A robot's drive wheel runs on two 6004 bearings in an aluminium housing. Please do the part that keeps the outer one in, and keeps hair and plastic film away from it.

The housing's nose is 66 mm in diameter, and the bearing's outer ring with its seal, 42 mm outside and about 27.2 inside, ends flush with it. The inner ring, 27 mm outside, turns, and so does a 26 mm spacer that stands out of it. The nose has four M4 threads on a 54 mm circle. The turning wheel starts 8 mm from the nose's face, and screw heads have to fit in there too. When the robot slews, the wheel can pull the bearing outward with 265 N. 600 a year, indoors on shop floors.

The bearing ends flush with the nose, so a flat ring screwed to the nose holds it and covers it at once. I laser-cut it from 2 mm mild steel and zinc plate it.

The outside is 66 mm, like the nose. The bore decides whether it works: 27.6 mm lets the ring cover the standing outer race and its seal, yet miss the turning inner one, which is 27 mm. Round the 26 mm spacer that leaves a gap of 0.8 mm, narrow enough to keep most hair and film out without rubbing.

Each screw takes 265 / 4 = 66 N, 6 mm outside the race's edge. That is 400 Nmm over roughly 33 mm of width, or some 18 MPa in 2 mm steel.

With button heads of 2.2 mm the stack is 4.2 mm high, which leaves almost 4 mm to the wheel. The four holes are 4.5 mm. On M4 screws they let the ring shift 0.25 mm sideways, and it clears the turning inner race by only 0.3 mm a side. The 0.05 mm left is less than the tolerances of laser and threads, so a ring screwed on off-centre can rub. Centre it while the screws are tightened, before the axle goes in, with a stepped plug that fits the bearing's 20 mm bore and is 27.5 mm where it fills the ring.

CAD program (CadQuery, mm):

```python
"""Hub shield."""

from math import cos, radians, sin
import cadquery as cq


def circle_of(d, count=4, start=45):
    return [(d / 2 * cos(radians(start + 360 * k / count)), d / 2 * sin(radians(start + 360 * k / count))) for k in range(count)]


ALU = 2
CLEAR = {2: 2.4, 3: 3.4, 4: 4.5, 5: 5.5, 6: 6.6, 8: 9}  # ISO 273 medium
NOSE_D = 66
SHIELD_SCREWS = circle_of(54)
COLLAR_D = 26

shield = (
    cq.Workplane("XY")
    .circle(NOSE_D / 2)
    .circle((COLLAR_D + 1.6) / 2)
    .extrude(ALU)
    .cut(cq.Workplane("XY").pushPoints(SHIELD_SCREWS).circle(CLEAR[4] / 2).extrude(ALU))
)

result = shield
```
